A busbar that joins the outlet of a 25 A protective device to five breakers in a row.

- Datum: the breakers' lower end face, and the rail's front face.
- Six terminals, at 0, 19, 37, 55, 73 and 91 mm along the row. The same bar should suit rows of 17.5 mm pitch.
- Each terminal mouth is 8 mm wide, narrowing to 6 mm beside its clamping tongue. The tongue's back is 24 mm out from the rail's face.
- Clamp screws lie 8.5 mm above the end face at the breakers, 7.5 mm at the first device.
- An insulating sleeve with 1 mm walls goes over the bar and lies against the end faces.
- It goes into all six terminals at once, from below.
- 50,000 a year.

Six clamps must be joined by one piece that carries 25 A with little heat. Copper ETP, 1.5 mm thick, is blanked and its pins bent up in a press tool.

The spine is 10 mm wide: 15 mm², or 1.7 A/mm². A pin of 4 x 1.5 mm carries 25 A at 4.2 A/mm² over a short length.

The pins stand at 17.8 mm, between the 17.5 mm row and this one, which averages 18.2 mm. The outermost pins then lie 1 mm off their terminals' middles. That uses up the 6 mm way, so those two have no side play.

Each pin is 12.5 mm long and ends 2.8 mm beyond the breaker's screw axis, so it lies behind the whole width of the screw. The spine stays 1.2 mm below the end faces, which leaves room for the sleeve. Root radii of 0.8 mm and a bend radius equal to the thickness avoid cracks.

The part in build123d (millimetres):

```python
"""Long comb. X runs out from the rail's front face, Y up from the rail's middle, Z along the row from the comb's middle.
The breakers' lower end face is y = -40.5."""

from math import radians, sin, tan
from build123d import *

PLATE_U = 24
COMB_PITCH, COMB_PIN_W, COMB_T, COMB_PIN_L, COMB_SPINE = 17.8, 4, 1.5, 12.5, 10
LONG_COMB = 6
COMB_V = -41.7
COMB_BEND = 1.5
COMB_ROOT = 0.8
LEVEL = Plane.ZX  # sketches (z, x), runs along y


def span(size, middle=0):
    return (middle - size / 2, middle + size / 2)


def around(corners):
    points = [Vector(c[0], c[1]) for c in corners]
    return zip(points[-1:] + points[:-1], points, points[1:] + points[:1], [c[2] if len(c) > 2 else 0 for c in corners])


def rounded(before, corner, after, r):
    """Start, middle and end of the arc that rounds a corner."""
    if r <= 0:
        return [corner]
    a, b = (before - corner).normalized(), (after - corner).normalized()
    half = radians(a.get_angle(b)) / 2
    return [corner + a * (r / tan(half)), corner + (a + b).normalized() * (r / sin(half) - r), corner + b * (r / tan(half))]


def chain(stations):
    edges = []
    for here, there in zip(stations, stations[1:]):
        if len(here) == 3:
            edges.append(Edge.make_three_point_arc(*here))
        if (there[0] - here[-1]).length > 1e-6:
            edges.append(Edge.make_line(here[-1], there[0]))
    return Wire(edges)


def sketch(corners):
    stations = [rounded(*c) for c in around(corners)]
    return Face(chain(stations + stations[:1]))


def strip(line, t, r):
    """The edge view of a strip of thickness t, bent along a middle line with inside radius r."""
    points = [Vector(p) for p in line]
    ways = [(b - a).normalized() for a, b in zip(points, points[1:])]
    sides = {1: [], -1: []}
    for point, a, b in zip(points, ways[:1] + ways, ways + ways[-1:]):
        for side, corners in sides.items():
            at, turn = point + Vector(-a.Y - b.Y, a.X + b.X) * (side * t / 2 / (1 + a.dot(b))), a.cross(b).Z * side
            corners.append((at.X, at.Y, 0 if abs(turn) < 1e-9 else r if turn > 0 else r + t))
    return sides[1] + sides[-1][::-1]


def pad(outlines, start, end, draft=0, on=Plane.XY, mode=Mode.ADD):
    """Extrudes an outline, or a list of them; with draft it narrows from start to end."""
    plane, way = on.offset(start), on.z_dir * (1 if end > start else -1)
    faces = [plane * sketch(corners) for corners in (outlines if isinstance(outlines[0], list) else [outlines])]
    if not draft:
        extrude(faces, amount=abs(end - start), dir=way, mode=mode)
        return
    prisms = [extrude(face, amount=abs(end - start), dir=way, mode=Mode.PRIVATE).solid() for face in faces]
    add([p.draft([f for f in p.faces() if abs(f.normal_at().dot(way)) < 0.5], Plane(plane.origin, z_dir=way), draft) for p in prisms], mode=mode)


COMB_SPINE_U = (PLATE_U - 2 * COMB_T - 1 - COMB_SPINE, PLATE_U - 2 * COMB_T - 1)
COMB_LINE = [(COMB_SPINE_U[0], COMB_V - COMB_T / 2), (PLATE_U - COMB_T / 2, COMB_V - COMB_T / 2), (PLATE_U - COMB_T / 2, COMB_V + COMB_PIN_L)]


def comb_length(pins):
    return COMB_PITCH * pins - 10


def comb_pins(pins):
    return [COMB_PITCH * (k - (pins - 1) / 2) for k in range(pins)]


pins = LONG_COMB

(back, front), ends = COMB_SPINE_U, span(comb_length(pins))
roots = [(w + s * COMB_PIN_W / 2, front + up, 0 if up else COMB_ROOT) for w in comb_pins(pins) for s, up in ((-1, 0), (-1, 1), (1, 1), (1, 0))]
with BuildPart() as bar:
    pad([(ends[0], back), (ends[0], front), *roots, (ends[1], front), (ends[1], back)], COMB_V - COMB_T, COMB_V, on=LEVEL)
    for w in comb_pins(pins):
        pad(strip(COMB_LINE, COMB_T, COMB_BEND), *span(COMB_PIN_W, w))

result = bar.part
```
